Design the propeller that turns anticlockwise, seen from above, on a toy quadcopter; 400,000 are needed a year. It fits a plain 0.8 mm steel shaft that stands 5.0 mm out of the motor, with a fixed ring up to 1.2 mm above the motor's face, and it may be up to 43 mm across. It must lift 9 g at about 26,000 rpm on no more than 0.4 mN·m and 14 g at 32,000 rpm, stay on at 0.8 mN·m, and put up with striking walls and furniture.

The blades must be thin to be light yet survive knocks, so I mould them in PA6, which is tough and fills thin sections.

Two blades span 41 mm with a pitch of 22 mm. The chord grows to 7.2 mm at 13 mm radius, and the cambered section thins from 0.9 mm at the root to 0.45 mm at the tip. The trailing edge is rounded to 0.4 mm so that the mould fills. I estimate 0.36 mN·m in hover, to be tested.

At 32,000 rpm a blade of even section would see 1,140 x 3,351² x 0.0205² / 2 = 2.7 MPa. The narrower root raises that to about 4 MPa, well within PA6.

The 3.8 mm hub has a 0.76 mm bore, 3.3 mm deep, pressed on the shaft. Its shoulder stops on the shaft's end and leaves 0.5 mm above the ring. A 0.45 mm vent lets the air out during pressing.

CAD program (build123d, mm):

```python
"""Propeller CCW, the right way up; the motor's face lies at z = 23."""

import math
from build123d import *

MOTOR_TOP = 23.0
SHAFT_D, SHAFT_OUT = 0.8, 5.0
GRIP = 0.04
PROP_D, PROP_PITCH = 41.0, 22.0
HUB_D, HUB_BOTTOM, HUB_TOP, HUB_VENT_D = 3.8, 24.7, 28.8, 0.45
BLADE_Z = 26.5
CAMBER_R = 21.0  # the radius of the sections' mean line
BLADE_EDGE = 0.4  # across the rounded trailing edge, the least that fills
BLADE = [(1.0, 1.2, 0.9), (4.0, 2.1, 0.7), (7.0, 2.9, 0.65), (10.0, 3.4, 0.6), (13.0, 3.6, 0.55), (16.0, 3.45, 0.55), (18.0, 3.0, 0.5), (19.4, 2.4, 0.5), (20.1, 1.7, 0.45), (PROP_D / 2, 0.9, 0.4)]


def blade_slope(x):
    return PROP_PITCH / (2 * math.pi * math.hypot(x, HUB_D))


def blade_mean(x, y):
    """The height of the twisted, cambered mean surface of a blade along +x, its leading edge toward +y."""
    return BLADE_Z + blade_slope(x) * y - y * y / (2 * CAMBER_R)


def aerofoil(x, half, thick):
    """A NACA four-digit section: a round nose, thickest at a third of the chord, tapering to a rounded trailing edge."""
    def point(u, side):
        y = half - u * (2 * half - BLADE_EDGE / 2)
        t = thick * (1.4845 * math.sqrt(u) - 0.63 * u - 1.758 * u ** 2 + 1.4215 * u ** 3 - 0.518 * u ** 4) + BLADE_EDGE / 2 * u ** 2
        return x, y, blade_mean(x, y) + side * t * math.hypot(1, blade_slope(x))

    steps = [k / 8 for k in range(9)]
    back, face = (Edge.make_spline([point(s * s, side) for s in steps], parameters=steps) for side in (1, -1))
    return Wire([back, Edge.make_three_point_arc(point(1, 1), (x, -half, blade_mean(x, -half)), point(1, -1)), face])


with BuildPart() as prop:
    add(Solid.make_loft([aerofoil(*row) for row in BLADE]))
    add(prop.part, rotation=(0, 0, 180))
    with BuildSketch(Plane.XZ) as hub:
        Polygon((0, HUB_BOTTOM), (HUB_D / 2 - 0.05, HUB_BOTTOM), (HUB_D / 2, BLADE_Z), (HUB_D / 2 - 0.05, HUB_TOP), (0, HUB_TOP), align=None)
        fillet(hub.vertices().group_by(Axis.Y)[-1].sort_by(Axis.X)[-1], 0.7)
    revolve(axis=Axis.Z)
    # the bore's shoulder stops on the shaft's end, so that the hub clears the fixed ring
    with BuildSketch(Plane.XZ):
        bore, end, vent = (SHAFT_D - GRIP) / 2, MOTOR_TOP + SHAFT_OUT, HUB_VENT_D / 2
        Polygon((0, HUB_BOTTOM), (bore + 0.3, HUB_BOTTOM), (bore, HUB_BOTTOM + 0.3), (bore, end), (vent, end), (vent, HUB_TOP), (0, HUB_TOP), align=None)
    revolve(axis=Axis.Z, mode=Mode.SUBTRACT)

result = prop.part
```
